- What it does: gives a gripper's aluminium fingertip its hold on the part.
- Seat: a flat face 23 mm wide and 40 mm high, with top corners of 6.5 mm radius and square lower corners.
- On the centre line, 6.1 and 18.1 mm above the lower edge, are screw heads in 6.2 mm counterbores. A key must reach them with the pad in place. Midway between them, a 4 mm hole for the fingertip's locating pin opens in the seat; the pad may cover it.
- Space from the seat to the plane where the two fingers meet: 1.5 mm.
- Force: 25 N square to the face, 50 N when one finger takes all the thrust. Two pads at 25 N together hold 0.8 kg.
- The parts are metal and often carry cutting oil.
- 1,000 pads a year; tooling money is short.

Oil decides the material: NBR withstands it. Two pads at 25 N hold 7.8 N if friction is above 0.16, which an oil film could threaten, so the surface needs somewhere for the oil to go.

Crossed V grooves, 0.3 mm deep and 0.6 mm wide at 2 mm pitch, run diagonally and out at the edges. They leave 1.2 mm of rubber beneath. Their sloping sides come out of a mould without trouble.

The pad fills the whole seat and is 1.5 mm thick. It is compression moulded in a two-plate tool, the simplest kind for this shape and quantity. One plate carries the tread and two core pins, which form 6.2 mm holes over the screws, so nothing has to be punched afterwards.

The back is plain and flat for bonding to the aluminium.

CAD program (FreeCAD, mm):

```python
"""Pad. Its back lies on z = 0 and its lower edge on y = 7.4; crossed V grooves give the tread."""

import FreeCAD as App
import Part
from FreeCAD import Vector

PAD_T = 1.5
TIP_W = 23
TIP_Z = 7.4
TIP_H = 40
TIP_R = 6.5
TIP_PIN_Z = 19.5
TIP_SCREW_STEP = 12
TIP_BORE = 6.2
TREAD_STEP, TREAD_DEPTH, TREAD_COUNT = 2, 0.3, 27
TIP_SCREWS = [TIP_PIN_Z - TIP_SCREW_STEP / 2, TIP_PIN_Z + TIP_SCREW_STEP / 2]


pad = Part.makeBox(TIP_W, TIP_H, PAD_T, Vector(-TIP_W / 2, TIP_Z, 0))
top_corners = [
    e for e in pad.Edges
    if abs(e.CenterOfMass.z - PAD_T / 2) < 1e-4 and e.CenterOfMass.y > TIP_Z + TIP_H / 2
]
pad = pad.makeFillet(TIP_R, top_corners)

for y in TIP_SCREWS:
    pad = pad.cut(Part.makeCylinder(TIP_BORE / 2, PAD_T + 2, Vector(0, y, -1)))

for way in (1, -1):
    place = App.Placement(Vector(0, TIP_PIN_Z, PAD_T), App.Rotation(Vector(0, 0, 1), 45 * way))
    grooves = []
    for i in range(TREAD_COUNT):
        x = (i - (TREAD_COUNT - 1) / 2) * TREAD_STEP
        profile = Part.makePolygon([
            Vector(x, -TIP_H, -TREAD_DEPTH),
            Vector(x + 2 * TREAD_DEPTH, -TIP_H, TREAD_DEPTH),
            Vector(x - 2 * TREAD_DEPTH, -TIP_H, TREAD_DEPTH),
            Vector(x, -TIP_H, -TREAD_DEPTH),
        ])
        groove = Part.Face(profile).extrude(Vector(0, 2 * TIP_H, 0))
        grooves.append(groove.transformed(place.toMatrix()))
    pad = pad.cut(grooves)

result = pad
Part.show(result)
```
